We need the cap that closes the underside of a micro servo and keeps its motor and position sensor seated, without glue. Take heights from the case's base and x from the middle.

The cap meets the middle case at 6.4. Both are 28 by 13.8 mm there, and the middle case's inner side faces are 11.8 apart. The cap must stay on by itself while the case is turned over. Then four 1.4 mm screws, heads 2.7 by 1.15 mm, clamp it at x ±12.25, y ±5.15; the heads may not stand proud.

The motor's rear boss, 4 mm across, ends at 2.3 at x 6.45. Its tags and a capacitor beside the boss reach down to 1.2. The sensor's 10 mm body ends at 11 at x -7. A five-wire ribbon, 4 by 0.75 mm, leaves the x -14 wall centred at 7.8, through a notch 4.3 wide with its roof at 8.1. A tug on it must not reach the solder. Volume is 200,000 a year, and dust is to stay out.

Each thing to be held gets its own support from a 1 mm floor. A ring 4 mm outside and 2 inside rises to 2.3 and stops the motor's boss without end float. It is small enough to leave tags and capacitor free. Two props, 4.2 mm either side of the sensor's axis, rise to 11 and keep it on its seat.

Four tabs, each 3 mm wide, reach 1.6 mm into the middle case. Their 0.02 mm of interference a side holds the cap until the screws go in.

At the end wall a tongue 4.1 mm wide rises to 7.5. It leaves 0.6 mm for the 0.75 mm ribbon, so the insulation is squeezed by a fifth and takes the tug. Tongue and ribbon alone would not keep dust out: they leave slits of 0.1 mm on each side of the tongue, and of 0.15 mm on each side of the ribbon. So once the screws are in, a bead of soft, silicone-free sealant is pressed into the slits from outside, over the notch's whole 4.3 by 1.7 mm, and wiped flush. It only seals and holds no part, and it adds a dispensing step to each servo.

The corners are cut back 1.15 mm, which sinks the screw heads. The cap is moulded in PA6-GF30, so the slim props stay stiff. All these features stand along the opening direction.

The model, in CadQuery:

```python
"""Bottom cap."""

import math
import cadquery as cq

CASE_L = 28
CORNER_R = 0.8
EDGE_R = 0.6
CASE_W = 13.8  # thickness
WALL, INNER_R, DRAFT, FIT, LEAD_IN = 1, 0.25, 0.6, 0.05, 0.3  # draft in degrees; FIT is a pilot's play
PUSH = 0.02
LEAN = math.tan(math.radians(DRAFT))
LOW_SEAM = 6.4
DECK_UNDER = 18
PROP_Y = 4.2
PROP_W = 2
PROP_T = 1.2
TAB_W, TAB_T, TAB_H, TAB_XS = 3, 1.1, 1.6, (-7, 1)  # locating tabs of the bottom cap
SCREW_X, SCREW_Y = CASE_L / 2 - 1.75, CASE_W / 2 - 1.75
SCREW_HEAD_H = 1.15
SCREW_CLEAR = 1.5
POST_R = 1.5
SCREWS = [(i * SCREW_X, j * SCREW_Y) for i in (-1, 1) for j in (-1, 1)]
OUTPUT_X, MOTOR_X = -7, 6.45  # axes of the potentiometer and of the motor
BORE_MOUTH = 0.15
MOTOR_L = 15
MOTOR_BOSS_D = 4
MOTOR_BOSS_H = 0.7
MOTOR_BACK = DECK_UNDER - MOTOR_L
POT_Z = 15
POT_H = 4
WIRE_PITCH = 0.8
LEAD_Z = 7.8
LEAD_GAP = 0.6  # between tongue and notch, which squeeze the insulation by a fifth


def level(z):
    return cq.Workplane("XY", origin=(0, 0, z))


def bore(d, z0, z1, mouth=LEAD_IN):
    """A round hole from z0 to z1, with a lead-in of that size at z0."""
    way = math.copysign(1, z1 - z0)
    return (
        cq.Workplane("XZ")
        .polyline([(0, z0), (d / 2 + mouth, z0), (d / 2, z0 + way * mouth), (d / 2, z1), (0, z1)])
        .close()
        .revolve(360, (0, 0, 0), (0, 1, 0))
    )


def corner_blocks(z, r, height):
    """The four corners of the case, out to a radius r round each screw."""
    return (
        level(z)
        .rarray(CASE_L, CASE_W, 2, 2)
        .rect(CASE_L - 2 * (SCREW_X - r), CASE_W - 2 * (SCREW_Y - r))
        .extrude(height)
        .edges("|Z")
        .fillet(r)
    )


def room():
    """The inside of the case between its screw posts."""
    x, y = SCREW_X - POST_R, SCREW_Y - POST_R
    return (
        cq.Sketch()
        .rect(CASE_L - 2 * WALL, 2 * y)
        .rect(2 * x, CASE_W - 2 * WALL)
        .clean()
        .vertices("<X or >X or <Y or >Y")
        .fillet(INNER_R + FIT)
        .reset()
        .vertices(cq.selectors.BoxSelector((-x - 0.1, -y - 0.1, -1), (x + 0.1, y + 0.1, 1)))
        .fillet(POST_R)
        .reset()
    )


def hollow(z0, z1):
    """The room from a part's open rim at z0 to its floor at z1, drafted and with round inside corners."""
    return (
        level(z0)
        .placeSketch(room())
        .extrude(z1 - z0, taper=DRAFT)
        .faces("<Z")
        .edges()
        .fillet(INNER_R - FIT)
    )


def tab(x, side):
    """A rib up the bottom cap's wall, whose end is a push fit in the middle case."""
    outer, top = CASE_W / 2 - WALL + PUSH, LOW_SEAM + TAB_H
    section = [(outer + WALL / 2, WALL), (outer + WALL / 2, LOW_SEAM), (outer, LOW_SEAM), (outer - (TAB_H - LEAD_IN) * LEAN, top - LEAD_IN),
               (outer - BORE_MOUTH, top), (outer - TAB_T + top * LEAN, top), (outer - TAB_T, WALL)]
    foot = TAB_W / 2 + top * LEAN
    width = [(TAB_W / 2, top), (foot, 0), (-foot, 0), (-TAB_W / 2, top)]
    rib = (
        cq.Workplane("YZ", origin=(x, 0, 0))
        .polyline([(side * y, z) for y, z in section])
        .close()
        .extrude(TAB_W, both=True)
    )
    return rib.intersect(
        cq.Workplane("XZ", origin=(x, 0, 0)).polyline(width).close().extrude(CASE_W, both=True)
    )


cap = (
    level(LOW_SEAM)
    .placeSketch(cq.Sketch().rect(CASE_L, CASE_W).vertices().fillet(CORNER_R).reset())
    .extrude(-LOW_SEAM, taper=DRAFT)
    .cut(corner_blocks(0, POST_R, SCREW_HEAD_H))  # the screw heads lie sunk in the corners
)
cap = cap.faces("<Z").edges().fillet(EDGE_R)
cap = (
    cap.edges()
    .filter(
        lambda e: abs(e.Center().z - SCREW_HEAD_H) < 0.01
        and abs(e.Center().x) > SCREW_X + WALL
        and abs(e.Center().y) > SCREW_Y + WALL
    )
    .fillet(LEAD_IN)
)

# inside
cap = cap.cut(hollow(LOW_SEAM, WALL).cut(corner_blocks(WALL, POST_R + 0.8 * WALL, SCREW_HEAD_H)))

for x in TAB_XS:
    for side in (-1, 1):
        cap = cap.union(tab(x, side))

# they hold the potentiometer on its seat
props = (
    level(WALL)
    .pushPoints([(OUTPUT_X, -PROP_Y), (OUTPUT_X, PROP_Y)])
    .rect(PROP_T, PROP_W)
    .extrude(POT_Z - POT_H - WALL, taper=DRAFT)
)
cap = cap.union(props)

# tongue that grips the lead; sealant fills the slits round both
tongue = (
    level(LOW_SEAM)
    .center(WALL / 2 - CASE_L / 2, 0)
    .rect(WALL, 5 * WIRE_PITCH + 2 * FIT)
    .extrude(LEAD_Z - LEAD_GAP / 2 - LOW_SEAM)
)
cap = cap.union(tongue)

# ring that holds the motor against the deck
ring = (
    level(WALL)
    .center(MOTOR_X, 0)
    .circle(MOTOR_BOSS_D / 2)
    .circle(MOTOR_BOSS_D / 2 - WALL)
    .extrude(MOTOR_BACK - MOTOR_BOSS_H - WALL)
)
cap = cap.union(ring)

screw_hole = bore(SCREW_CLEAR, SCREW_HEAD_H, LOW_SEAM, BORE_MOUTH)
for x, y in SCREWS:
    cap = cap.cut(screw_hole.translate((x, y, 0)))

result = cap
```
